Design the upright that closes the front of a wafer-handling cabinet between its left side and the first load port.

- **Datums:** the cabinet's outer left face, its front face and the floor.
- **Port:** its edge stands 65.5 mm from the left face and needs at least 5 mm of air, because the port is lifted in and out whole. Its top is at 1386 mm.
- **Behind:** an 8 mm steel bulkhead, its front 55 mm behind the cabinet's front. It begins 7.5 mm in from the left face and 76 mm above the floor.
- **Above:** a sheet lintel, its lower edge at 1388 mm, with a flange that runs 54 mm back.
- **Below:** the cabinet's skirt line is 46 mm above the floor.
- **Looks:** front and left side are both in view, and flush with the cabinet.
- **Load:** knocks only; nothing is mounted on it.
- **Frame:** welded from S235, then powder coated as a whole.
- 40 are needed a year.

Two faces of this upright are seen and a third meets the bulkhead, so a closed box section does the whole job in one piece.

- **Material and process:** S235 tube, sawn square, welded to the bulkhead and coated with the frame. It needs no drilling, as nothing is mounted on it.
- **Section 60 x 55:** the 55 fills the depth from bulkhead to front face. The 60 starts flush with the cabinet's side and leaves 5.5 to the port. It isn't a usual stock size, so the tube is a special order.
- **Wall 3:** with its rounded corners the tube weighs about 6.7 kg: 641 mm² x 1340 mm of steel. A solid bar would weigh about 35 kg.
- **Length 1340:** from the skirt line at 46 to the port's top at 1386. That leaves 2 under the lintel, whose flange covers the tube's open end.
- **Overhang:** the tube stands 7.5 past the bulkhead's edge and 30 below it, which still leaves 52.5 of its width on the plate.

CAD program (OpenSCAD, mm):

```openscad
// Left jamb. Its origin is the middle of the tube: 30 from the cabinet's left face,
// 27.5 behind its front face and 716 above the floor. x runs to the right, y to the back, z up.

$fn = 96;

SKIRT_Z = 46;
TUBE_WALL = 3;
JAMB_DEPTH = 55;
JAMB_W = 60;
PORT_Z = 1386;
eps = 0.01;

// A rectangular pad or pocket with rounded corners.
module slab(w, h, z0, z1, r) {
    translate([0, 0, z0])
        linear_extrude(height = z1 - z0)
            offset(r = r)
                square([w - 2 * r, h - 2 * r], center = true);
}

module box_tube(w, h, length, wall = TUBE_WALL) {
    difference() {
        slab(w, h, -length / 2, length / 2, wall + 1);
        slab(w - 2 * wall, h - 2 * wall, -length / 2 - eps, length / 2 + eps, 1);
    }
}

// Beside the first load port
box_tube(JAMB_W, JAMB_DEPTH, PORT_Z - SKIRT_Z);
```
